When a record player's arm is cued up, its tube rests on a curved metal bar. We need a facing for that bar.

Datum: the arm's upright pivot axis. The bar's top is an arc of 31.6 mm radius, 3.87 mm wide, over 99°. Centred on the arc, 51.5° from the end where the tube lands, a 5 mm hole goes through a boss wider than the bar; the piston that lifts the bar ends 0.6 mm below the top of this hole. The tube is smooth anodised aluminium, 9 mm across, and comes down on the 37° nearest one end of the arc, except for the last degree. The whole bar is in view.

With the bar lowered and the stylus on the mat, the tube is 1.8 mm above the bare bar. It must then hang free. Raising the bar moves it up 1.95 mm, and the tube should rise by at least 1 mm.

While raised, the tube presses down with about 0.3 N, and a spring pulls it along the arc with 0.03 N. It must stay where the listener left it, and land without a click. Indoors; 3,000 a year.

To stay put, the tube needs a friction of at least 0.03 / 0.3 = 0.1. Bare or painted metal is too close to that; rubber gives several times as much and also softens the landing.

Thickness follows from the two gaps. At 1 mm the pad leaves 0.8 mm under the tube when lowered, and lifts it 1.95 − 0.8 = 1.15 mm when raised. A 2 mm pad would touch the tube during play.

The outline is a plain arc 3.4 mm wide, so about 0.2 mm of the bar shows on each side and no edge hangs over to peel, except across the piston's hole. There each edge is unsupported for 2 × √(2.5² − 1.7²) = 3.7 mm, which does no harm: the pad is glued down on both sides of the hole, and the tube lands at least 10° away from it. The tube needs little more than a third of the arc, but the pad covers 97°, one degree short of the bar at each end, so that the whole bar looks alike. A flat shape of one thickness is cut from sheet rubber on a steel-rule die, and is glued on.

CAD program (OpenSCAD, mm):

```openscad
// Lift pad.

$fn = 360;

CAM_Y = -20.5;
PISTON_X = -24;
BAR_R = norm([PISTON_X, CAM_Y]);
BAR_FROM = -195;
BAR_TO = -96;
BAR_PAD_T = 1;

function polar(r, angle) = r * [cos(angle), sin(angle)];

// A sector of a ring.
module band(r0, r1, a0, a1) {
    steps = ceil($fn * (a1 - a0) / 360);
    polygon(concat(
        [for (i = [0:steps]) polar(r1, a0 + (a1 - a0) * i / steps)],
        [for (i = [0:steps]) polar(r0, a1 - (a1 - a0) * i / steps)]
    ));
}

linear_extrude(height = BAR_PAD_T)
    band(BAR_R - 1.7, BAR_R + 1.7, BAR_FROM + 1, BAR_TO - 1);
```
